This sleeve holds the seat and the guide for the sliding valve stem of a 10 bar air blow gun (15 bar proof, 50,000 a year), and sets its full flow to 300 to 450 L/min at 6 bar. Measured inward from the mouth of the nylon valve bore, it has an M12 x 1.25 thread, an outlet port in the wall at 10 to 16 mm, and a 9.9 mm sealing bore at 17.8 to 21.3 mm that must part inlet from outlet; it may stand 11 mm out of the mouth, within 16 mm diameter. The stem has a 4.94 mm shank whose O-ring (1.2 mm cord, 3 mm groove) travels from 2.3 to 6.4 mm, a 3.6 mm waist, a 6 mm collar, and a shut-off ring about 6.7 mm across beside an 8.6 mm head that rests at 21 mm when shut.

Seat and guide must share one axis or the valve leaks, so both are cut in one chucking from brass C360.

The guide is a 5 mm bore, 19.5 mm long, which squeezes the shank's ring by 17 %. It opens into a 6.15 mm throat that the stem's collar nearly fills, then flares at 30° to a 7.2 mm mouth where the shut-off ring seals. The flat end round that mouth stops the 8.6 mm head, so the ring isn't crushed.

Two 2.2 mm cross holes, 14 mm in, lie level with the port. At 7.6 mm² they pass about 380 L/min at 6 bar, to be tested. An 8.2 mm waist outside lets air gather round the sleeve.

The 9.75 mm nose has a groove for an O-ring, squeezed 21 % in the bore. Six turns of thread fit before the port, sealed with anaerobic. A 14.8 mm flange sets the depth, and a 7 mm hexagon takes a socket spanner.

CAD program (FreeCAD, mm):

```python
"""Seat sleeve. z runs inward along its axis, and the mouth of the valve bore is at z = -28.8."""

import FreeCAD as App
import Part
from FreeCAD import Vector
from math import cos, radians, sin, tan

WIDTH = 20
VALVE_MOUTH = -28.8
VALVE_THREAD = 12
VALVE_PITCH = 1.25
FLANGE_D, FLANGE_H, DRIVE_D, DRIVE_AF, DRIVE_H = 14.8, 1.2, 7.8, 7, 8
SLEEVE_RELIEF, SLEEVE_THREAD_END, WAIST_D, NOSE_D, NOSE_START, SEAT = (10.3, 1.9), -18, 8.2, 9.75, -11.4, -7.8
GUIDE_D, GUIDE_END, THROAT_D, THROAT_END, SEAT_D, SEAT_ANGLE = 5, -18.5, 6.15, -17, 7.2, 30
CROSS_HOLE, CROSS_HOLE_AT = 2.2, -14.8  # it keeps the flow to about 380 L/min at 6 bar
NOSE_RING = (8, 1.2)
GROOVE, LAND = 1.6, 0.9
BREAK = 0.2


def slope(degrees):
    return tan(radians(degrees))


FLANGE_FRONT = VALVE_MOUTH - FLANGE_H
SLEEVE_FRONT = FLANGE_FRONT - DRIVE_H
NOSE_RING_AT = SEAT - LAND - GROOVE / 2
SLEEVE_INSIDE = [  # the throat is wider than the stem's ring, which so passes the cross holes untouched
    (SEAT_D, SEAT),
    (THROAT_D, SEAT - (SEAT_D - THROAT_D) / 2 / slope(SEAT_ANGLE)),
    (THROAT_D, THROAT_END),
    (GUIDE_D, GUIDE_END),
    (GUIDE_D, SLEEVE_FRONT + BREAK),
    (GUIDE_D + 2 * BREAK, SLEEVE_FRONT),
]
SLEEVE_OUTSIDE = [  # from the seat to the end of the drive
    (NOSE_D - 2 * BREAK, SEAT),
    (NOSE_D, SEAT - BREAK),
    (NOSE_D, NOSE_RING_AT + GROOVE / 2),
    (NOSE_RING[0], NOSE_RING_AT + GROOVE / 2),
    (NOSE_RING[0], NOSE_RING_AT - GROOVE / 2),
    (NOSE_D, NOSE_RING_AT - GROOVE / 2),
    (NOSE_D, NOSE_START),
    (WAIST_D, NOSE_START),
    (WAIST_D, SLEEVE_THREAD_END),
    (NOSE_D, SLEEVE_THREAD_END),
    (VALVE_THREAD, SLEEVE_THREAD_END - 0.8 * VALVE_PITCH),
    (VALVE_THREAD, VALVE_MOUTH + SLEEVE_RELIEF[1]),
    (SLEEVE_RELIEF[0], VALVE_MOUTH + SLEEVE_RELIEF[1]),
    (SLEEVE_RELIEF[0], VALVE_MOUTH),
    (FLANGE_D, VALVE_MOUTH),
    (FLANGE_D, FLANGE_FRONT),
    (DRIVE_D, FLANGE_FRONT),
    (DRIVE_D, SLEEVE_FRONT),
]

profile = [Vector(0, d / 2, z) for d, z in SLEEVE_OUTSIDE + SLEEVE_INSIDE[::-1]]
sleeve = Part.Face(Part.makePolygon(profile + profile[:1])).revolve(Vector(0, 0, 0), Vector(0, 0, 1), 360)

# hexagon for a socket spanner
corner_radius = DRIVE_AF / cos(radians(30)) / 2
corners = [
    Vector(corner_radius * cos(radians(a)), corner_radius * sin(radians(a)), SLEEVE_FRONT)
    for a in range(0, 360, 60)
]
hexagon = Part.Face(Part.makePolygon(corners + corners[:1])).extrude(Vector(0, 0, DRIVE_H))
around_hexagon = Part.makeCylinder(FLANGE_D, DRIVE_H, Vector(0, 0, SLEEVE_FRONT)).cut(hexagon)

cross_hole = Part.makeCylinder(CROSS_HOLE / 2, WIDTH, Vector(-WIDTH / 2, 0, CROSS_HOLE_AT), Vector(1, 0, 0))

result = sleeve.cut(around_hexagon).cut(cross_hole).removeSplitter()
Part.show(result)
```
